A tray with seven 31 kg batteries slides lengthwise into a round pressure housing. Something must lie between tray and pipe so that two people can push it home without scoring the aluminium.

- Pipe bore: 317.5 mm, 2,100 mm long.
- At each end is a ring with a smaller bore, 312 mm, filled at the bottom by a sill up to 121 mm below the axis. The support goes in over one of the sills.
- The tray's flat underside is 168 mm wide and lies 121 mm below the pipe's axis.
- Push: no more than 500 N.
- The support must stay put when the tray is drawn out, with no holes in the pipe.
- Dry air, some acid mist, −10 to 40 °C.
- 8 a year.

Seven batteries weigh 2.1 kN. On polyethylene, with friction of about 0.2, they slide with some 430 N, and the tray adds a little. HDPE also stands battery acid.

One flat strip does the job. At 173.4 mm wide, its lower edges meet the round bore 133 mm below the axis. A thickness of 12 mm then puts its top at 121 mm, right under the tray and slightly wider than its flat. The two edges centre it in the pipe, so nothing has to be shaped to the curve.

The end rings hold it. The strip goes in over a sill and then drops into the pipe, behind the ring's step of about 3 mm. At 2,086 mm long it has 14 mm of play between the rings, enough for plastic that grows about 6 mm in 20 degrees. It is sawn from stock strip, with no further work.

CAD program (CadQuery, mm):

```python
"""Slide bed. Its length runs along y, and z = 0 is its underside, 133 mm below the pipe's axis."""

import cadquery as cq

SLIDE_BED = (173.4, 2086, 12)

bed = cq.Workplane("XY").box(*SLIDE_BED, centered=(True, True, False))

result = bed
```
